Turned by a lever, this screw locks a dividing head's spindle by wedging a sliding hook along. It works in an M12 × 1.5 hole in an iron body. Taking the body's surface at that hole as datum, the hook's 16 mm stem lies 14.3 mm below, with a 60° conical seat, 10 mm across, whose centre is 0.5 mm to one side of the screw's axis. A 12 mm lever must be held rising 38° from square to that axis; 150 N acts on it 99 mm along from where the two axes cross. A 5 mm pin in the body reaches 8.7 mm above the datum, 14 mm from the screw's axis, and must stop the screw 45° after release. The tight lever must stand at the same angle on every head, 133° clockwise from that pin as seen from outside. Coolant and chips; 600 a year.

Wedging and turning by hand set the two ends of this screw. I turn it from C45 in one piece with its hub, and nickel plate it. The working end is a 60° cone with a 4.5 mm flat tip, induction hardened because it slides under load.

Above the M12 thread is a 20 mm collar with a cross hole of 3.97 mm for a pressed 4 mm pin, which meets the stop. The collar clears the stop pin by 1.5 mm. The hub above is 36 mm across and tapers to 14 mm. Its slanting 12 mm hole gives the lever about 20 mm of hold, and an M8 screw from the top locks it.

Thread starts vary, so the hub is marked while tight in its own body and then drilled. The lever's load is felt most in the 9.6 mm run-out groove: 150 N gives about 140 MPa in bending and 67 MPa in torsion, together some 180 MPa.

The model, in CadQuery:

```python
"""Clamp screw. Z runs outward along its axis from the point where the cone's sides would meet; with the screw tight, the body's surface is at Z = 22.1."""

from math import asin, cos, degrees, radians, sin, tan
import cadquery as cq

PRESS = 0.03
DOWEL_D = 5
CLAMP_ROLL = 47
CLAMP_M = 12
CLAMP_PITCH = 1.5
CONE_ANGLE = 30
CONE_TIP = 4.5
CONE_SLOPE = tan(radians(CONE_ANGLE))
CLAMP_NECK = 20
CLAMP_NECK_FROM = 25.5
CROSS_D = 4
CROSS_Z = 29
CLAMP_OPEN = 45
CLAMP_STOP_R = 14
CROSS_AT = 180 - degrees(asin((CROSS_D + DOWEL_D) / 2 / CLAMP_STOP_R)) - CLAMP_OPEN - CLAMP_ROLL
HUB_FROM, HUB_CONE, HUB_TO, HUB_D, HUB_TOP = 32, 42, 60, 36, 14
ROD_Z = 42
ROD_RISE = 38
ROD_D = 12
ROD_IN = 5
ROD_SCREW = 8


def polar(r, angle):
    return r * cos(radians(angle)), r * sin(radians(angle))


def relief(m, pitch):
    """Diameter and width of the groove in which a thread runs out."""
    return m - 1.6 * pitch, 2 * pitch


def clamp_screw_section():
    """The half section of the turned piece, as points (radius, z)."""
    tip, full = CONE_TIP / 2 / CONE_SLOPE, CLAMP_M / 2 / CONE_SLOPE
    relief_d, width = relief(CLAMP_M, CLAMP_PITCH)
    corners = [
        (0, tip),
        (CONE_TIP, tip),
        (CLAMP_M, full),
        (CLAMP_M, CLAMP_NECK_FROM - width),
        (relief_d, CLAMP_NECK_FROM - width),
        (relief_d, CLAMP_NECK_FROM),
        (CLAMP_NECK - 2 * 0.5, CLAMP_NECK_FROM),
        (CLAMP_NECK, CLAMP_NECK_FROM + 0.5),
        (CLAMP_NECK, HUB_FROM),
        (HUB_D, HUB_FROM),
        (HUB_D, HUB_CONE),
        (HUB_TOP, HUB_TO),
        (0, HUB_TO),
    ]
    return [(d / 2, z) for d, z in corners]


screw = (
    cq.Workplane("XZ")
    .polyline(clamp_screw_section())
    .close()
    .revolve(360, (0, 0), (0, 1))
)

# the rounded rims of the hub
screw = screw.edges(cq.selectors.RadiusNthSelector(-1)).edges(">Z").fillet(4)
screw = screw.edges(cq.selectors.RadiusNthSelector(-1)).edges("<Z").fillet(2)

# the cross hole, through the neck
cross = (
    cq.Workplane(cq.Plane(origin=(0, 0, CROSS_Z), xDir=(0, 0, 1), normal=(*polar(1, CROSS_AT), 0)))
    .circle((CROSS_D - PRESS) / 2)
    .extrude(CLAMP_NECK, both=True)
)

# the bore for the rod, rising out of the hub
rod_x, rod_z = polar(1, ROD_RISE)
rod = (
    cq.Workplane(cq.Plane(origin=(0, 0, ROD_Z), xDir=(0, 1, 0), normal=(rod_x, 0, rod_z)))
    .workplane(offset=-ROD_IN - 1)
    .circle(ROD_D / 2)
    .extrude(HUB_D)
)

# the hole for the rod's screw, from the top
rod_screw = (
    cq.Workplane("XY", origin=(0, 0, HUB_TO))
    .circle(ROD_SCREW / 2)
    .extrude(ROD_Z - HUB_TO)
)

result = screw.cut(cross).cut(rod).cut(rod_screw)
```
